An air signal of 3 to 10 bar has to push a valve spool 6 mm against its spring, and this piston does the pushing.

Its cylinder is aluminium, 25 mm in bore, and closed 15 mm from the valve body's end face. The piston rests on the closed end, where a slot 24.6 mm long across the floor brings the air. It stops on the body's face, which has a 14 mm opening in the middle. The spool's flat tip, about 8.6 mm across, comes through there and is flush with the face at the stop. The spool may sit 0.25 mm off centre. The spring pushes back with 72 N when shifted.

A rubber U-cup seals the piston: 3.6 mm tall, made for a 19 mm seat, lips toward the closed end.

Temperature is -10 to +70 °C. We make 20,000 a year.

Cylinder depth less stroke gives the length: 15 - 6 = 9 mm. The inner face is plain and only bears on the spool, so an offset spool can't bind it.

Acetal slides well on aluminium and is kinder to the stops than metal. I turn it from rod, which leaves no parting line under the seal. At 10 bar the body's face takes 491 - 72 = 419 N on about 300 mm², or 1.4 MPa.

The diameter is 24.7 mm. The 0.3 mm of play is there because acetal grows more than aluminium: some 0.1 mm more over 50 °C.

The seal's seat is 19 mm across and 4 mm wide, so air can get in at the lips. A 3.5 mm guide behind it carries the seal's thrust, and a 1.5 mm flange in front keeps it on. The 0.2 mm chamfers narrow the flange's end to 24.3 mm, so the slot in the floor opens into the gap round the rim.

The model, in FreeCAD:

```python
"""Piston. The face that bears on the spool is z = 0."""

import FreeCAD as App
import Part
from FreeCAD import Vector

PISTON_D, PISTON_L, FLANGE_L, CUP_SEAT_D, CUP_SEAT_W = 24.7, 9, 1.5, 19, 4
GUIDE_L = PISTON_L - FLANGE_L - CUP_SEAT_W
BREAK = 0.2

guide = Part.makeCylinder(PISTON_D / 2, GUIDE_L)
cup_seat = Part.makeCylinder(CUP_SEAT_D / 2, CUP_SEAT_W, Vector(0, 0, GUIDE_L))
flange = Part.makeCylinder(PISTON_D / 2, FLANGE_L, Vector(0, 0, PISTON_L - FLANGE_L))
piston = guide.multiFuse([cup_seat, flange]).removeSplitter()

rims = [
    e
    for e in piston.Edges
    if isinstance(e.Curve, Part.Circle) and abs(e.Curve.Radius - PISTON_D / 2) < 1e-6
]
piston = piston.makeChamfer(BREAK, rims)

result = piston
Part.show(result)
```
